Seal the joint between a servo motor's plastic encoder cover and its aluminium rear bracket to IP55.

Datum: the motor axis, in the joint's plane.
- Joint outline: 40 mm square, corners of 3.5 mm radius. The corners at 45° and 225° are hollowed to a radius of 3.6 mm about points 23 mm from the axis.
- Cover rim: 1.5 mm wide, standing 0.2 mm outside that outline.
- Gap: steel sleeves hold it at 1.0 mm; tolerances may open it to 1.35 mm.
- Sleeves: 4 mm across, at (8.4, -16.2) and (-7.6, 16.2) mm. They stand in plastic tubes of 6 mm, which end level with the cover's rim, and cross the gap bare. Their screws are open to the weather.

The cover's two small screws must be able to close the joint. The bracket reaches 95 °C. The seal is put on the cover before assembly and must stay there. 30,000 a year.

The gap can vary by 0.35 mm, and solid rubber would need far more force than sponge to follow that. So this is closed-cell silicone sponge, which also stands 95 °C. Flat sponge is simply die-cut.

The sheet is 1.6 mm thick, adhesive included. At the nominal gap it is pressed by 0.6 mm, and at the widest one still by 0.25 mm.

The ring follows the joint's outline, hollowed corners included, and is 1.6 mm wide, close to the width of the rim. Nothing is gained further in, where the encoder needs the room.

Water can follow the cover screws down their sleeves. The ring therefore grows an eye of 6.4 mm round each one, a little wider than the plastic tube that presses on it. The 4 mm holes place the ring on the sleeves, but they are no smaller than the sleeves and don't grip them, and the limp sides between the two eyes hang free. By itself, the ring could drop or sag off the rim while the cover is turned over and fitted. So the sponge is bought with a self-adhesive backing on the face toward the cover (z = 0 in the program), which holds it to the rim all round. The adhesive is one made for silicone sponge and for 95 °C, and its liner is peeled off as the ring is put on the cover.

The part in CadQuery (millimetres):

```python
"""Cover gasket."""

from math import cos, radians, sin
import cadquery as cq

SQUARE, CORNER_R = 40, 3.5
FLUTE_R, FLUTE_EDGE_R = 3.6, 1.2  # room for the head of an M4 cap screw, and for its key
MOUNT_PCD = 46
MOUNT_ANGLES = (45, 225)
COVER_SCREWS = [(8.4, -16.2), (-7.6, 16.2)]
GASKET_W, GASKET_T = 1.6, 1.6  # closed-cell silicone sponge, squeezed by 0.6, and by 0.25 at the worst
TUBE_D = 6
SLEEVE_D = 4


def polar(r, angle):
    return r * cos(radians(angle)), r * sin(radians(angle))


MOUNT_HOLES = [polar(MOUNT_PCD / 2, a) for a in MOUNT_ANGLES]


def body_outline(height, grow=0.0):
    """The square with two round and two fluted corners, grown all round."""
    half, reach = SQUARE / 2 + grow, 10
    flute = 2 * (reach + FLUTE_R - grow)
    flutes = (
        cq.Workplane("XY")
        .pushPoints([(x * (1 + reach / abs(x)), y * (1 + reach / abs(y))) for x, y in MOUNT_HOLES])
        .rect(flute, flute)
        .extrude(height)
        .edges("|Z")
        .fillet(FLUTE_R - grow)
    )
    return (
        cq.Workplane("XY")
        .rect(2 * half, 2 * half)
        .extrude(height)
        .edges("|Z")
        .filter(lambda e: e.Center().x * e.Center().y < 0)
        .fillet(CORNER_R + grow)
        .cut(flutes)
        .edges("|Z")
        .filter(
            lambda e: e.Center().x * e.Center().y > 0
            and max(abs(e.Center().x), abs(e.Center().y)) > half - 0.01
        )
        .fillet(max(FLUTE_EDGE_R + grow, 0.5))
    )


# an eye round each sleeve places the ring, and keeps out water from the screw
eyes = cq.Workplane("XY").pushPoints(COVER_SCREWS).circle(TUBE_D / 2 + 0.2).extrude(GASKET_T)
sleeves = cq.Workplane("XY").pushPoints(COVER_SCREWS).circle(SLEEVE_D / 2).extrude(GASKET_T)

# the face at z = 0 is self-adhesive, and sticks to the cover's rim
result = (
    body_outline(GASKET_T)
    .cut(body_outline(GASKET_T, -GASKET_W))
    .union(eyes)
    .cut(sleeves)
)
```
